Both ends of a drone's landing skids need a foot. The skid is a round aluminium tube, 16 mm outside with a 0.7 mm wall, sawn square. Its axis lies level, 12.5 mm above the ground, and only the feet may touch the ground.

Take the tube's end as datum. Inboard, the tube is free for more than 100 mm. In a hard landing on one end, a foot takes 75 N. It should not scratch floors, should slide over grass without catching, and must stay on without glue or screws, yet be changed by hand. It lives outdoors in sun and water. The yearly number is 4,000.

A push-on cap of EPDM does all of this in one piece: it grips by its own stretch and withstands sun and water. It is pressed in a mould that parts on the crest of its ring.

The bore is 15.6 mm, 0.4 under the tube, and 20 mm deep, where a step stops the tube. A small flare at the mouth helps it on.

A rounded ring of 12.5 mm radius touches the ground. Its crest lies 8.5 mm inboard of the tube's end, so the load goes through 4.7 mm of rubber straight into the tube and does not bend the cap's nose. The collar beside it is 2.9 mm thick and stays 1.8 mm off the ground. The end is a dome of 10 mm radius, which slides over grass, and it is hollow inside to save rubber.

CAD program (OpenSCAD, mm):

```openscad
// Foot. A rubber cap; z = 0 at its mouth.

$fn = 96;

SKID_Z = 12.5;
SKID_D = 16;
FOOT_DEPTH = 20;
FOOT_SQUEEZE = 0.4;
FOOT_COLLAR_R = 10.7;
FOOT_RING_R = SKID_Z;
FOOT_DOME_R = 10;
FOOT_DIMPLE_R = 0.8;
FOOT_RING = [5, 11.5, 18];  // start, crest and end of the ring
FOOT_LENGTH = 30.5;

bore = (SKID_D - FOOT_SQUEEZE) / 2;
start = FOOT_RING[0];
crest = FOOT_RING[1];
end = FOOT_RING[2];

// Points of an arc about c, from angle a to angle b
function arc(c, r, a, b, n = 32) =
    [for (i = [0:n]) let (t = a + (b - a) * i / n) c + r * [cos(t), sin(t)]];

// The ring's arc, from its half chord and its rise over the collar
ring_half = (end - start) / 2;
ring_rise = FOOT_RING_R - (FOOT_COLLAR_R + 0.1);
ring_arc_r = (ring_half * ring_half + ring_rise * ring_rise) / (2 * ring_rise);
ring_angle = asin(ring_half / ring_arc_r);

module profile() {
    difference() {
        polygon(concat(
            [
                [0, FOOT_LENGTH - 4],
                [3, FOOT_LENGTH - 5],
                [bore - 1.5, FOOT_DEPTH + 2],
                [bore - 1.3, FOOT_DEPTH],
                [bore, FOOT_DEPTH],
                [bore, 0.5],
                [bore + 0.5, 0],
                [FOOT_COLLAR_R - 0.7, 0],
                [FOOT_COLLAR_R, 0.7]
            ],
            arc([FOOT_RING_R - ring_arc_r, crest], ring_arc_r, -ring_angle, ring_angle),
            arc([0, FOOT_LENGTH - FOOT_DOME_R], FOOT_DOME_R, 0, 90)
        ));
        translate([0, FOOT_LENGTH])
            circle(FOOT_DIMPLE_R);
    }
}

rotate_extrude()
    profile();
```
